- One of two upright plates that form a log grapple's frame and hold its jaw pivots apart.
- Datum: the line through both pivots, 610 mm apart.
- Each pivot is an 86 mm round boss that passes through the plate.
- The underside of the top plate is 322 mm above the line. A 10 mm belly plate has its crest 75 mm below it and falls 7° to each side.
- Each jaw's cross tube, with a stop on it, swings round its pivot, from below, past the outboard side, to above. Nothing there may reach beyond 68 mm from the pivot.
- At full opening, stops on the jaws land on this plate's upper outboard edges.
- Load: up to 314 kN outward at each boss.
- 240 a year, for outdoor use.

The bosses pull the plate lengthwise, below its centre. It is about 433 mm deep at the middle, but only about 220 mm just inboard of each boss, where the pull passes 28 mm off the centre. In 15 mm S355 that gives 95 MPa of direct pull and 73 MPa of bending, so 15 mm is enough.

Round each boss the plate ends in a 56 mm radius. I set its centre 7 mm outward and 4 mm up from the pivot, which leaves 20 mm of plate on the side where the boss pushes and still clears the swinging stops by about 4 mm. From there a straight edge slopes up and inward, as a flat landing for the stops.

Laser cutting gives the outline and both 86.2 mm holes in one go. The lower edge hangs below the belly plate, so that plate can be welded on both faces.

CAD program (FreeCAD, mm):

```python
"""Side plate."""

import math
import FreeCAD as App
import Part
from FreeCAD import Vector

PIVOT_Y, PIVOT_Z = 305, 384  # jaw pivots, each side of the middle
BOSS_D = 86
PLATE = 15  # frame plates, pivot plates, lugs and stops
WELD_GAP = 0.2  # on the diameter, where a round piece is welded into a cut hole
TOP_Z = PIVOT_Z + 342
TOP_T = 20
SIDE_TOP_Y, SIDE_KNEE = 212, (260, 132)
SIDE_EYE, SIDE_EYE_R = (7, 4), 56  # set outward and up from the pivot, for 20 mm of plate where the cylinder pushes the boss
SIDE_HEEL, SIDE_ARCH = (170, -125), -111


def polar(origin, length, degrees):
    return (origin[0] + length * math.cos(math.radians(degrees)), origin[1] + length * math.sin(math.radians(degrees)))


def bearing(a, b):
    return math.degrees(math.atan2(b[1] - a[1], b[0] - a[0]))


def belt(*wheels):
    """A face bounded by straight lines round circles (x, y, r), anticlockwise. No r is a sharp corner, a negative r a hollow one."""
    wheels = [(*w, 0)[:3] for w in wheels]
    runs = []
    for a, b in zip(wheels, wheels[1:] + wheels[:1]):
        way = bearing(a, b) - math.degrees(math.asin((b[2] - a[2]) / math.dist(a[:2], b[:2])))
        runs.append((polar(a, a[2], way - 90), polar(b, b[2], way - 90), way))
    edges = []
    for wheel, before, run in zip(wheels, runs[-1:] + runs, runs):
        start, end = Vector(*run[0], 0), Vector(*run[1], 0)
        if wheel[2]:
            turn = (run[2] - before[2]) % 360 - 360 * (wheel[2] < 0)
            middle = polar(wheel, wheel[2], before[2] + turn / 2 - 90)
            edges.append(Part.Arc(Vector(*before[1], 0), Vector(*middle, 0), start).toShape())
        edges.append(Part.LineSegment(start, end).toShape())
    return Part.Face(Part.Wire(edges))


def blend(before, corner, after, radius):
    """The wheel that rounds a corner of an anticlockwise outline."""
    way = bearing(before, corner)
    turn = (bearing(corner, after) - way + 180) % 360 - 180
    radius = math.copysign(radius, turn)
    return (*polar(corner, radius / math.cos(math.radians(turn / 2)), way + turn / 2 + 90), radius)


def both_sides(*corners):
    """Corners on the right, then their mirror images in the opposite order."""
    return [*corners, *[(-c[0], *c[1:]) for c in reversed(corners) if c[0]]]


top, eye = (SIDE_TOP_Y, TOP_Z - TOP_T - PIVOT_Z), (PIVOT_Y + SIDE_EYE[0], SIDE_EYE[1], SIDE_EYE_R)
crest, under = (0, SIDE_ARCH), polar(eye, SIDE_EYE_R, -60)
half = [blend((-SIDE_HEEL[0], SIDE_HEEL[1]), crest, SIDE_HEEL, 300), blend(crest, SIDE_HEEL, under, 40), eye, SIDE_KNEE, top]
plate = belt((0, *half[0][1:]), *both_sides(*half[1:])).extrude(Vector(0, 0, PLATE))
for x in (-PIVOT_Y, PIVOT_Y):
    plate = plate.cut(Part.makeCylinder((BOSS_D + WELD_GAP) / 2, PLATE + 2, Vector(x, 0, -1)))

result = plate
Part.show(result)
```
